Behind the encoder of an enclosed motor we want three connectors on a small panel, so that a fitter can unplug the unit from the housing's open end.

Reference is the motor's axis. The panel is held by two M3 posts, 23 mm to the left and right of it. The panel sockets have threaded necks of 16 (motor), 12 (Hall sensors) and 12 (encoder), with flanges 19, 15 and 15 across. Their plugs are 17, 11 and 11 across and must be gripped by fingers. Loose cable tails come in from the top of the housing and pass the panel at 24 mm or more above the axis. The whole unit slides in through a bore of 100.

Plugging forces are a few tens of newtons; the place is dry but shakes with the robot. We need 80 a year, two per robot.

The cable tails need the top, so all three sockets go below the axis. The plate is a disc of 94, which passes the 100 bore with 3 a side, cut off straight 8 mm above the axis. That leaves enough edge over the post holes and stays 16 below the tails.

The sockets sit on a circle of 68: the motor's at the bottom and the two small ones 60 degrees to either side. Their centres are then 34 apart, which leaves 20 between the plugs for fingers. The holes are 0.3 over the necks, and nearly 5 mm of metal remains outside the largest.

Laser-cut 5052-H32 of 2 mm is stiff enough for the plugging force on two posts. The corners of the straight edge are rounded by 4 and the plate is tumbled, so that no edge chafes a lead. It needs no coating in a dry housing.

The model, in build123d:

```python
"""Socket plate. Holds the sockets of motor, Hall sensors and encoder toward the housing's open end; the cable tails pass over it.
The origin is on the motor's axis, with x up and z toward the motor."""

from math import cos, radians, sin
from build123d import *

SOCKET_PLATE = (94, 8, 2)  # diameter, upper edge above the axis, thickness
PLATE_PCD = 68
DRIVE_LINKS = {"Motor": (180, 16, (12, 7, 17, 30)), "Hall": (120, 12, (8, 5, 11, 14)), "Encoder": (240, 12, (8, 5, 11, 14))}
FAR = 1000


def ring(pcd, count, start=0, at=(0, 0)):
    """The points of a bolt circle."""
    turns = [radians(start + 360 * k / count) for k in range(count)]
    return [(at[0] + pcd / 2 * cos(a), at[1] + pcd / 2 * sin(a)) for a in turns]


def circles(points, d, plane=Plane.XY):
    with BuildSketch(plane) as sketch:
        with Locations(*points):
            Circle(d / 2)
    return sketch.sketch


ENCODER_SCREWS = ring(46, 2, 90)
PLATE_SOCKETS = {name: ring(PLATE_PCD, 1, angle)[0] for name, (angle, *_) in DRIVE_LINKS.items()}


def pierce(points, d, plane=Plane.XY, depth=FAR):
    """Cuts round holes through the piece in hand, to both sides of the plane."""
    extrude(circles(points, d, plane), depth, both=True, mode=Mode.SUBTRACT)


d, top, t = SOCKET_PLATE
with BuildPart() as part:
    with BuildSketch():
        Circle(d / 2)
        split(bisect_by=Plane.YZ.offset(top), keep=Keep.BOTTOM)
        fillet(vertices().group_by(Axis.X)[-1], 4)
    extrude(amount=t)
    pierce(ENCODER_SCREWS, 3.6)
    for name, (_, m, _) in DRIVE_LINKS.items():
        pierce([PLATE_SOCKETS[name]], m + 0.3)

result = part.part
```
